The left shoulder hangs in a fork, holds the servo that lifts the arm sideways, and carries the upper arm. Datum: centre of the fork on its fore-and-aft axis; x outward, y forward, z up.

The fork's cheeks are at y ±15 and its base at x −12.8. The swing is 0 to 90°. The servo (20 × 7 × 16.6 mm) has its top at y −8.2, shaft rearward, tail pointing outward and 35° down. A bearing ring, 13 mm outside and 3 long, ends at y −14.7.

The upper arm turns 60° either way about the vertical at x 3, y 0. Its drive flange is 14 mm across with fore-and-aft flats 11 apart, lies at z −14.4 to −12.4, and comes in from the front. The arm's top is at z −16.1. On it stands a stop lug 1.7 high, at radius 8.2 to 10.6, spanning 24° and centred 50° forward of outward. Two leads pass on the inboard side at radius 8.9. A lid takes over at y 10.2. One 2 × 8 mm tapping screw holds it, at x −5.7, z −10.8, with its head bearing at y 12.2. The lid's round boss, 15.4 mm across on the fork's axis, reaches back to y 8.55, and its tongue follows the flange in as far as y 6. Either servo stalls at 0.165 N m. We need 60 a year.

Clearing the fork's base sets the outside shape. The body reaches 9.5 mm inboard and 11.4 mm up, so a square corner would swing at 14.8 mm and hit the base at 12.8. A 6 mm radius brings that to 12.4 mm.

The piece is sintered PA12 with 1.2 mm walls, and its seats are machined from 0.3 mm of stock. The lifting servo goes in from the open front and is pressed into a milled cradle 7 mm deep, 0.1 mm tight on its flanks.

The arm's flange slides back into a T-slot that grips its rim and both faces, so the twisting torque meets no play. The slot is loose at the front and tapers to the tight seat between y 6 and 4.

A groove underneath takes the stop lug. It spans 154°: the lug's 24° plus 65° either way, which is 5° beyond the working range. The leads pass through a curved slot 2.6 mm wide.

The part in build123d (millimetres):

```python
"""Left shoulder. It is drawn as a right one, with x outward, and mirrored at the end: in the result outward is -x."""

from collections import namedtuple
from functools import cache, partial
from math import cos, radians, sin
from build123d import *

WALL, PLATE, GAP, SNUG, LEAD = 1.2, 1.6, 0.3, 0.15, 0.3  # wall, loaded wall, running gap, play a side of a part seated in a print, lead-in
PILOT_D = 1.6
PAD_D = 6.4
MIDDLE = 8
TIP_ROOM = 0.7
STOCK = 0.3  # printed onto every face that is machined afterwards
ARC_WAY = 2.6
ServoSizes = namedtuple("ServoSizes", "tail w h")
SERVO = ServoSizes(15, 7, 16.6)
SERVO_HEAD = 5
SERVO_R = 1
HORN_FOOT = 0.5
HORN_TOP = 3.1
CRADLE_DEPTH = 7
CRADLE_R = 2.1
CRADLE_HOLE = 10.6
SEAT_D = 15.4
JOURNAL = 9.9
TIGHT = 0.1
COLLAR_SEAT = 13
COLLAR_L = 3
HubSizes = namedtuple("HubSizes", "foot top face neck end d flats corner")
HUB = HubSizes(HORN_FOOT, HORN_TOP, 5.7, 7, 9, 14, 11, 3.7)
RANGE = {"shoulder pitch": (-45, 135), "shoulder roll": (0, 90), "arm twist": (-60, 60), "elbow": (0, 115), "hip yaw": (-15, 23),
         "hip roll": (-10, 17), "hip pitch": (-30, 90), "knee": (0, 100), "ankle pitch": (-24, 33), "ankle roll": (-15, 17)}
OVERRUN = 5  # the stop groove lets the arm turn so far past its range
TWIST_X = 3
ROLL_SERVO_Y = -8.2
DOME_IN, DOME_OUT, DOME_TOP, DOME_FOOT, DOME_HALF, DOME_EDGE, DOME_HEEL_R, DOME_R = 9.5, 15.7, 11.4, -15.7, 14.7, 4, 6, 18.5
DOME_SEAM, DOME_SCREW = 10.2, (-5.7, 12.2, -10.8)
ROLL_TAIL = 35
TWIST_WAY_R = 8.9
DOME_WAY_HALF = 25
STOP_R = (8.2, 10.6)
STOP_H = 1.7
STOP_AT = 50
STOP_HALF = 12
THROAT_Y = (4, 6)
SLEEVE_TOP = -16.1
ADD, CUT, KEEP = Mode.ADD, Mode.SUBTRACT, Mode.INTERSECT
FAR = 100


def frame(origin, z, x=None, side=1):
    """A place with its z along z; side -1 mirrors it to the left."""
    flip = lambda x, y, z: (side * x, y, z)
    x = x or ((0, 1, 0) if abs(Vector(z).X) > 0.9 else (1, 0, 0))
    return Plane(flip(*origin), flip(*x), flip(*z)).location


def along_y(x=0, z=0, way=1):
    return frame((x, 0, z), (0, way, 0))


def facing_back(at):
    return at * Rot(180, 0, 0)


def polar(r, angle):
    return r * cos(radians(angle)), r * sin(radians(angle))


def brick(xs, ys, zs, mode=ADD, at=Pos()):
    with Locations(at * Pos(min(xs), min(ys), min(zs))):
        Box(*(abs(b - a) for a, b in (xs, ys, zs)), align=Align.MIN, mode=mode)


def rod(at, d, z0, z1, mode=ADD):
    with Locations(at * Pos(0, 0, (z0 + z1) / 2)):
        Cylinder(d / 2, abs(z1 - z0), mode=mode)


def taper(at, d0, z0, d1, z1, mode=ADD):
    with Locations(at * Pos(0, 0, (z0 + z1) / 2)):
        Cone(*((d0 / 2, d1 / 2) if z0 < z1 else (d1 / 2, d0 / 2)), abs(z1 - z0), mode=mode)


def slab(sketch, z0, z1, mode=ADD, at=Pos()):
    extrude(at * Pos(0, 0, min(z0, z1)) * sketch, abs(z1 - z0), dir=Plane(at).z_dir, mode=mode)


def fore_aft(sketch, y0, y1, mode=ADD):
    """A rear view (x, z) from y0 to y1."""
    slab(sketch, -y0, -y1, mode, Plane.XZ.location)


def bore(at, d, floor, mouth, stock=0.0):
    """A round seat with a lead-in at its mouth."""
    way = 1 if mouth > floor else -1
    rod(at, d - 2 * stock, floor + way * stock, mouth, CUT)
    taper(at, d - 2 * stock, mouth - way * (LEAD + stock), d + 2 * LEAD, mouth, CUT)


def end_edges(part, axis):
    faces = part.faces().sort_by(axis)
    return faces[0].edges() + faces[-1].edges()


def outline(points, radii=()):
    """A polygon; radii round its corners, in their order."""
    with BuildSketch() as sketch:
        Polygon(*points, align=None)
        for corner, r in zip(points, radii):
            if r:
                fillet(sketch.vertices().sort_by_distance((*corner, 0))[0], r)
    return sketch.sketch


def oblong(x0, x1, y0, y1, radii=()):
    return outline([(x0, y0), (x1, y0), (x1, y1), (x0, y1)], radii)


def flatted(d, flats, corner=0, grow=0.0):
    """A circle with two flats, which lie along x."""
    with BuildSketch() as sketch:
        Circle(d / 2 + grow)
        Rectangle(2 * d, flats + 2 * grow, mode=KEEP)
        if corner:
            fillet([vertex for vertex in sketch.vertices() if abs(vertex.Y) > 1], corner + grow)
    return sketch.sketch


def press_seat(at, shape, floor, mouth, beyond=LEAD, stock=0.0):
    """A milled seat that is TIGHT smaller than shape(), with a lead-in at its mouth and room beyond that."""
    with BuildPart() as entry:
        slab(shape(LEAD - TIGHT / 2), mouth - LEAD - stock, mouth + beyond)
        chamfer(entry.faces().sort_by(Axis.Z)[0].edges(), LEAD + stock)
    slab(shape(-TIGHT / 2 - stock), floor + stock, mouth, CUT, at)
    add(at * entry.part, mode=CUT)


def sector(radii, start, end):
    with BuildSketch() as sketch:
        with BuildLine():
            for r in radii:
                CenterArc((0, 0), r, start, end - start)
            for angle in (start, end):
                Line(*(polar(r, angle) for r in radii))
        make_face()
    return sketch.sketch


def arc_slot(r, width, start, end):
    with BuildSketch() as sketch:
        with BuildLine(mode=Mode.PRIVATE) as path:
            CenterArc((0, 0), r, start, end - start)
        SlotArc(path.edges()[0], width)
    return sketch.sketch


def pilot(at, length):
    rod(at, PILOT_D, -length - TIP_ROOM, 0, CUT)


def mirrored(piece):
    with BuildPart() as part:
        mirror(piece, about=Plane.YZ)
    return part.part


def cradle_outline(sizes, grow=0.0, r=CRADLE_R):
    """Longer than the servo, so that the corners which the cutter leaves clear the servo's own."""
    end = r - SERVO_R + grow
    return oblong(-SERVO_HEAD - end, sizes.tail + end, -sizes.w / 2 - grow, sizes.w / 2 + grow, (r + grow,) * 4)


def cradle(at, sizes, stock, depth=CRADLE_DEPTH, beyond=FAR, r=CRADLE_R):
    """The servo is pressed in until its top stands on the milled floor; its horn's screw keeps it there."""
    press_seat(facing_back(at), partial(cradle_outline, sizes, r=r), 0, depth, beyond, stock)


def collar_seat(at, mouth, stock, length=COLLAR_L):
    bore(at, COLLAR_SEAT, mouth - length, mouth, stock)


def flange(hub, grow=0.0):
    return flatted(hub.d, hub.flats, hub.corner, grow)


def hub_slot(at, hub, neck_d, shape, grow):
    """A T-slot, which grips a hub's flange on its rim and on both faces."""
    rod(at, neck_d + 2 * SNUG, hub.face, hub.end - LEAD - STOCK, CUT)
    slab(shape(hub, grow), hub.neck - grow, hub.end + grow, CUT, at)


def overrun(joint):
    return RANGE[joint][0] - OVERRUN, RANGE[joint][1] + OVERRUN


DOME_SCREW_AT = frame(DOME_SCREW, (0, 1, 0))
TWIST_SERVO_Z = DOME_FOOT - HUB.face


def roll_servo(side=1):
    x, z = polar(1, -ROLL_TAIL)
    return frame((0, ROLL_SERVO_Y, 0), (0, -1, 0), (x, 0, z), side)


def twist_hub(side=1):
    return frame((TWIST_X, 0, TWIST_SERVO_Z), (0, 0, 1), (0, 1, 0), side)


def dome_form(inset=0.0):
    with BuildPart() as form:
        fore_aft(oblong(inset - DOME_IN, DOME_OUT - inset, -FAR, DOME_TOP - inset, (0, 0, DOME_R - inset, DOME_HEEL_R - inset)), inset - DOME_HALF, DOME_HALF - inset)
        fillet([edge for edge in end_edges(form, Axis.Y) if edge.center().Z > 1 - FAR], DOME_EDGE - inset)
        brick((-FAR, FAR), (-FAR, FAR), (DOME_FOOT + inset, FAR), KEEP)
    return form.part


def flange_way(hub, grow=0.0):
    """The twist hub's seat, whose flats run straight on toward the lid."""
    with BuildSketch() as way:
        add(flange(hub, grow))
        add(oblong(0, DOME_HALF, -hub.flats / 2 - grow, hub.flats / 2 + grow, (0, hub.corner + grow, hub.corner + grow)))
    return way.sketch


def twist_slot(grow, mode, y0, y1):
    """The T-slot in which the twist hub slides to its seat in the shoulder."""
    brick((TWIST_X - JOURNAL / 2 - grow, TWIST_X + JOURNAL / 2 + grow), (min(0, y0) if mode == CUT else y0, y1), (DOME_FOOT, TWIST_SERVO_Z + HUB.end - LEAD - STOCK), mode)
    brick((TWIST_X - HUB.flats / 2 - grow, TWIST_X + HUB.flats / 2 + grow), (y0, y1), (TWIST_SERVO_Z + HUB.neck - grow, TWIST_SERVO_Z + HUB.end + grow), mode)


def stop_groove():
    """Takes out the groove in which the upper arm's lug runs; its ends stop the twist before the slots can nip the leads."""
    low, high = overrun("arm twist")
    room = sector((STOP_R[0] - GAP, STOP_R[1] + GAP), STOP_AT + low - STOP_HALF, STOP_AT + high + STOP_HALF)
    slab(room, DOME_FOOT, SLEEVE_TOP + STOP_H + GAP, CUT, Pos(TWIST_X, 0))


@cache
def shoulder_shell(stock):
    x, y, z = DOME_SCREW
    with BuildPart() as room:
        add(dome_form(WALL))
        brick((TWIST_X - HUB.flats / 2 - PLATE, FAR), (-FAR, FAR), (-FAR, TWIST_SERVO_Z + HUB.end + WALL), CUT)
        brick((-FAR, x + PAD_D / 2), (y - MIDDLE - TIP_ROOM - WALL, FAR), (-FAR, z + PAD_D / 2), CUT)
        rod(roll_servo(), SEAT_D, 0, FAR, CUT)
        rod(roll_servo(), SEAT_D, -FAR, -SERVO.h - SNUG, CUT)
        slab(cradle_outline(SERVO._replace(tail=FAR), WALL), -CRADLE_DEPTH, FAR, CUT, roll_servo())
    with BuildPart() as shell:
        add(dome_form())
        add(room.part, mode=CUT)
        cradle(roll_servo(), SERVO, stock, beyond=SERVO.h + SNUG - CRADLE_DEPTH)
        rod(along_y(), CRADLE_HOLE, ROLL_SERVO_Y + SERVO.h, FAR, CUT)
        rod(roll_servo(), CRADLE_HOLE, -STOCK, FAR, CUT)
        for way in (1, -1):
            collar_seat(along_y(way=way), DOME_HALF, stock)
    return shell.part


@cache
def make_right_shoulder(stock=0.0):
    tight = -TIGHT / 2 - stock
    with BuildPart() as shoulder:
        add(shoulder_shell(stock))
        brick((-FAR, FAR), (DOME_SEAM, FAR), (-FAR, FAR), CUT)
        rod(along_y(), SEAT_D + 2 * SNUG, 0, FAR, CUT)
        hub_slot(twist_hub(), HUB, JOURNAL, flange_way, tight)
        twist_slot(SNUG, CUT, THROAT_Y[1], FAR)
        for y, grow in zip(THROAT_Y, (tight, SNUG)):  # lead-in from the loose channel to the tight seat
            with BuildSketch(Plane.XZ.offset(-y)):
                with Locations((TWIST_X, TWIST_SERVO_Z + (HUB.neck + HUB.end) / 2)):
                    Rectangle(HUB.flats + 2 * grow, HUB.end - HUB.neck + 2 * grow)
        loft(mode=CUT)
        stop_groove()
        slab(arc_slot(TWIST_WAY_R, ARC_WAY, 180 - DOME_WAY_HALF, 180 + DOME_WAY_HALF), DOME_FOOT, TWIST_SERVO_Z + HUB.end + WALL, CUT, Pos(TWIST_X, 0))  # cable way
        pilot(DOME_SCREW_AT, MIDDLE)
    return shoulder.part


@cache
def make_left_shoulder(stock=0.0):
    return mirrored(make_right_shoulder(stock))


result = make_left_shoulder()
```
